The tail of the crocodile is wagged by a crank, through a rod with a ball joint at each end. You have the middle piece of that rod.

The ball centres are 380 mm apart, and the length must be adjustable by a few millimetres at assembly. Each ball joint has a female M10 thread, and its end face is 43 mm from the ball's centre. An M10 stud 45 mm long joins it to your part, with 17 mm of it in the joint. Two 5 mm lock nuts sit between joint and part, one against each.

Somebody pushing the tail sideways at the end of its swing loads the rod with 3.3 kN, in push or pull. It runs outdoors under a skin that may let in damp. Build rate: 20 a year.

Push decides this one. Plain M10 studding over the full 380 mm would buckle at about 3.1 kN, which is less than the load. A 14 × 3 mm tube takes about 24 kN, so I use that in S355, sawn to length and zinc plated.

The length follows from the joints. Each end gives up 43 mm to the joint, 10 mm to the nuts and 4 mm for adjustment, which leaves 266 mm.

Both ends are tapped M10, 20 mm deep. The stud enters 14 mm, so it can still go 6 mm further in. The tube's 8 mm bore is just under the 8.5 mm tapping drill, so drilling only cleans it out, 25 mm deep.

Outside the thread 2 mm of wall remains, about 75 mm². At 3.3 kN that is 44 MPa.

The model, in OpenSCAD:

```openscad
// Tail link tube.

$fn = 96;

THIN_NUT = 5;  // ISO 4035 M10
ROD_END = 43;
PIN = 10;
rod = 380;
LINK_TUBE = [14, 3];
LINK_TAPPED = 20;

d = LINK_TUBE[0];
wall = LINK_TUBE[1];
long = rod - 2 * (ROD_END + 2 * THIN_NUT + 4);
pilot = LINK_TAPPED + 5;
end = [
    [PIN / 2, 0],
    [PIN / 2, LINK_TAPPED],
    [0.425 * PIN, LINK_TAPPED],
    [0.425 * PIN, pilot],
    [d / 2 - wall, pilot + 0.15]
];

// A turned piece about z from its half section (radius, z).
module revolved(points) {
    rotate_extrude()
        polygon(points);
}

revolved(concat(
    [[d / 2, 0]],
    end,
    [for (i = [len(end) - 1 : -1 : 0]) [end[i][0], long - end[i][1]]],
    [[d / 2, long]]
));
```
